People work beside a robot's vacuum gripper, so its ejector and fittings need a smooth housing that lets the exhaust air out. It stands on a plate of 144 × 268 mm, its corners rounded to 16 mm radius, with M4 threads at (±52, ±127) from the centre; on the plate an ejector of 56 × 70 mm, 20 mm high, sits at (4, −70), and from its top an air fitting at (18, −95) and a plug at (−8, −66), up to 17.5 mm across, rise to 64 mm above the plate. A 36 mm column in the middle widens to a 63 mm flange 72 mm up, with screw heads under it out to 30 mm radius; the hall is dusty, and 100 are needed a year.

The housing has to be wide at the plate and narrow at the flange, with no edges that could hurt a hand. That means curved walls in every direction. A mould wouldn't be repaid at 100 a year, so I print it in PA12 powder, which needs no draft and no supports.

It grows from 80 × 92 mm at the top to the plate's full outline over 72 mm of height, with walls of 2 mm where they stand upright and up to 2.8 mm where they slope. The top has a 66 mm hole, which clears the column and the screw heads round it. Two 19 mm holes let the shell slide on over the air fitting and the plug.

Four bosses inside take the M4 screws. Their heads sit deep in 7.8 mm wells, with 5 mm of nylon beneath them, and nothing stands out. A slot of 24 × 5 mm beside the ejector lets the exhaust out. Its centre lies at y = −93, where it opens over its full length. With its centre 10 mm further from the column it would run into the rounded corner, and open over only about 16 mm along its upper edge. Shallow grooves mark the outside.

The wells, the holes and the slot come out of the printer with sharp outer edges, about 45° at the wells' outer lips, which could hurt a hand. So I have these edges filed to 1 mm radius on every housing, and smoothed with fine abrasive paper, before it is fitted. The program leaves them sharp; at 100 a year the handwork is bearable.

CAD program (CadQuery, mm):

```python
"""Gripper shell, drawn upside down: z = 0 lies 80 mm above the plate, and z grows down to the plate's upper face at z = 80."""

import math
import cadquery as cq

CLEAR = {4: 4.5}


def four(x, y):
    return [(-x, -y), (x, -y), (x, y), (-x, y)]


ISO_BOSS = 63
GRIPPER = (144, 268, 16)  # plate: across, along, corner
PLATE_Z = 80
SHELL_ROWS = [(80, 144, 268, 16), (66, 143, 264, 20), (54, 139, 232, 28), (36, 130, 190, 36), (20, 114, 152, 42), (8, 80, 92, 38)]  # z, across, along, corner
SHELL_SCREWS, SHELL_SEAM, SHELL_SPINE, SHELL_VENT = four(52, 127), 0.6, (11, -95), (-93, 57, 24, 5)  # spine: half width, front end; the ejector's vent: y, z, length, height
AIR_PORT, SIGNAL_PORT = (18, -95), (-8, -66)


def shell_body(wall):
    rows = [
        cq.Sketch()
        .rect(across - 2 * wall, along - 2 * wall)
        .vertices()
        .fillet(radius - wall)
        .reset()
        .moved(cq.Location(cq.Vector(0, 0, z + wall)))
        for z, across, along, radius in SHELL_ROWS
    ]
    wires = [face.outerWire() for row in rows for face in row]
    return cq.Workplane(obj=cq.Solid.makeLoft(wires))


outside, inside, under_skin = shell_body(0), shell_body(2), shell_body(SHELL_SEAM)

seams = (  # down its middle, and beside the spine in front
    cq.Workplane("XY")
    .box(SHELL_SEAM, 2 * GRIPPER[1], PLATE_Z, centered=(True, True, False))
    .pushPoints([(-SHELL_SPINE[0], SHELL_SPINE[1] / 2), (SHELL_SPINE[0], SHELL_SPINE[1] / 2)])
    .box(2 * SHELL_SEAM, -SHELL_SPINE[1], PLATE_Z, centered=(True, True, False))
    .cut(under_skin)
)

screw_posts = (
    cq.Workplane("XY")
    .pushPoints([(x, y + math.copysign(4, y)) for x, y in SHELL_SCREWS])
    .rect(12, 20)
    .extrude(PLATE_Z + 5)
    .edges("|Z")
    .fillet(5)
)
room = inside.cut(screw_posts)

vent = (
    cq.Workplane("YZ", origin=(-GRIPPER[0] / 2, 0, 0))
    .center(*SHELL_VENT[:2])
    .rect(*SHELL_VENT[2:])
    .extrude(16)
    .edges("|X")
    .fillet(2)
)

# after printing, the outer edges of these holes and of the vent are filed to 1 mm radius
boss_hole = cq.Workplane("XY").circle((ISO_BOSS + 3) / 2).extrude(20)
port_holes = cq.Workplane("XY").pushPoints([AIR_PORT, SIGNAL_PORT]).circle(19 / 2).extrude(PLATE_Z - 10)
screw_holes = (
    cq.Workplane("XY")
    .pushPoints(SHELL_SCREWS)
    .circle(7.8 / 2)
    .extrude(PLATE_Z - 5)
    .pushPoints(SHELL_SCREWS)
    .circle(CLEAR[4] / 2)
    .extrude(PLATE_Z + 1)
)

result = (
    outside.cut(room)
    .cut(seams)
    .cut(vent)
    .cut(boss_hole)
    .cut(port_holes)
    .cut(screw_holes)
)
```
